A cast cover slides from the front over the joint between two trunking casings and must keep it to IP55 at both ends, on the front and down both sides, and come off again for service; two seals a joint make 40,000 a year. From the casing's front face and centreline, its sides are 92 mm apart and run back 19.5 mm, with a 0.7 mm inward step just behind the face, from which they lean out again to full width at the back, and its edges rise as lips 1.8 mm thick and 8 mm high, with a 0.8 mm silicone fillet in each inner corner. The cover offers a groove 9 mm long along the run and 96 mm wide, its floor 10 mm ahead of the face, widening by 2° a side toward the back, with a central rib that is 3 mm thick and 84.4 mm wide at its root, narrows by 3.5° a side to an edge 2 mm thick, and ends 2 mm ahead of the face; the front plate yields 0.1 mm before it is backed. A foam gasket on a plate behind the casing shuts the back; beside the casing it rises up to 1 mm ahead of the casing's back.

The seal has to follow lips, corners and a step that a flat strip would bridge, so it is moulded to the casing's outline in EPDM of 40 Shore A. It is open at the back, and is glued into the groove so that it goes on and comes off with the cover.

Squeezing its full 9 mm length would take a lot of force and leave the rubber nowhere to go. Only a crest touches the casing, 2 mm wide at its top. It stands 0.5 mm into the sides and lips, and the rubber beside it is relieved by 1 mm, so the crest can spread. With 2 mm of room beside the lips, that is 0.5 / 2.5 = 20% squeeze. Down the sides the groove widens and the casing steps in, so the room is about 3.1 mm and the squeeze only 0.5 / 3.6 = 14%: less in hand, but the crest still bears all the way down.

On the front face the crest stands in by 0.6 mm, because the plate gives 0.1 mm. The cover's rib backs it there. The crest's inner corners are cut at 45° to match the silicone fillets and press 0.5 mm into them.

At the tips of the legs a small lead-in, 0.4 × 0.8 mm, helps them over the casing.

The part in FreeCAD (millimetres):

```python
"""Joint seal. Goes on from the front, and follows the casing's sides, lips and face. Its crest is squeezed, and spreads into the relief on both sides."""

import FreeCAD as App
import Part
from FreeCAD import Vector
from math import radians, tan

PLAY = 0.2
CASING_W, CASING_D, LIP_H = 92, 27.5, 8
SHEET = 0.6
STEP = 0.7
STEP_ANGLE = 30
CAST_R = 0.8
CAST_DRAFT = 2
CORE_DRAFT = 3.5
JOINT_SEAL_L, JOINT_SEAL_ROOM = 9, 2
LEG_LEAD_W, LEG_LEAD_H = 0.4, 0.8  # the legs' lead-in lies within what the back gasket fills
CREST_W, CREST_FOOT, CREST_RELIEF, CREST_SQUEEZE, FRONT_SQUEEZE = 2, 6, 1, 0.5, 0.6  # the front plate gives 0.1 before it is backed
CREST_CORNER = 1.2  # the crest's cut corners press 0.5 into the silicone fillets
BACK_Z = LIP_H - CASING_D
LIP_Y = CASING_W / 2 - 3 * SHEET
STEP_Z = SHEET - 2.5 * SHEET * tan(radians(STEP_ANGLE / 2))
STEP_FOOT = STEP_Z - STEP / tan(radians(STEP_ANGLE))
GROOVE_TOP = LIP_H + JOINT_SEAL_ROOM


def both_sides(half):
    """A section's points, from those of its right half."""
    return [*half, *[(-u, v) for u, v in reversed(half)]]


def section(x, points):
    """The closed outline through (y, z) points, at that x."""
    corners = [Vector(x, y, z) for y, z in points]
    return Part.makePolygon(corners + corners[:1])


def rounded_rectangle(length, width, radius, z):
    """The outline of a rectangle with rounded corners, about the z axis."""
    u, v = length / 2 - radius, width / 2 - radius
    up = Vector(0, 0, 1)
    arcs = [Part.makeCircle(radius, Vector(x, y, z), up, angle, angle + 90)
            for x, y, angle in [(u, v, 0), (-u, v, 90), (-u, -v, 180), (u, -v, 270)]]
    edges = []
    for i, arc in enumerate(arcs):
        following = arcs[(i + 1) % 4]
        edges += [arc, Part.makeLine(arc.valueAt(arc.LastParameter), following.valueAt(following.FirstParameter))]
    return Part.Wire(edges)


def seal_groove():
    """The cover's groove without its rib, about the groove's middle."""
    length, width, radius = JOINT_SEAL_L, CASING_W + 2 * JOINT_SEAL_ROOM, CAST_R + PLAY
    spread = (GROOVE_TOP - BACK_Z) * tan(radians(CAST_DRAFT))
    groove = Part.makeLoft([
        rounded_rectangle(length + 2 * spread, width + 2 * spread, radius + spread, BACK_Z),
        rounded_rectangle(length, width, radius, GROOVE_TOP),
    ], True, True)
    rim = [e for e in groove.Edges if all(abs(v.Z - GROOVE_TOP) < 1e-4 for v in e.Vertexes)]
    return groove.makeFillet(CAST_R, rim)


def bore(gap):
    side, inner, top = CASING_W / 2 + gap, LIP_Y - gap, LIP_H + gap
    face = gap + CREST_SQUEEZE - FRONT_SQUEEZE
    return both_sides([(side + LEG_LEAD_W, BACK_Z), (side, BACK_Z + LEG_LEAD_H), (side - STEP, STEP_FOOT), (side, STEP_Z),
                       (side, top), (inner, top), (inner, face + CREST_CORNER), (inner - CREST_CORNER, face)])


groove, rib, flank = seal_groove(), LIP_Y - JOINT_SEAL_ROOM, JOINT_SEAL_L / 2 + (GROOVE_TOP - BACK_Z) * tan(radians(CAST_DRAFT)) + PLAY
lean = tan(radians(CORE_DRAFT))

# it lies against the backing rib's edge and ends
backing = Part.Face(section(-flank, both_sides([
    (rib - LIP_H * lean, JOINT_SEAL_ROOM), (rib - CAST_R * lean, GROOVE_TOP - CAST_R), (rib + CAST_R, GROOVE_TOP),
]))).extrude(Vector(2 * flank, 0, 0))

casing = Part.makeLoft([
    section(x, bore(gap))
    for x, gap in both_sides([(flank, CREST_RELIEF), (CREST_FOOT / 2, CREST_RELIEF), (CREST_W / 2, -CREST_SQUEEZE)])
], True, True)

seal = groove.cut(backing).cut(casing).removeSplitter()

result = seal
Part.show(result)
```
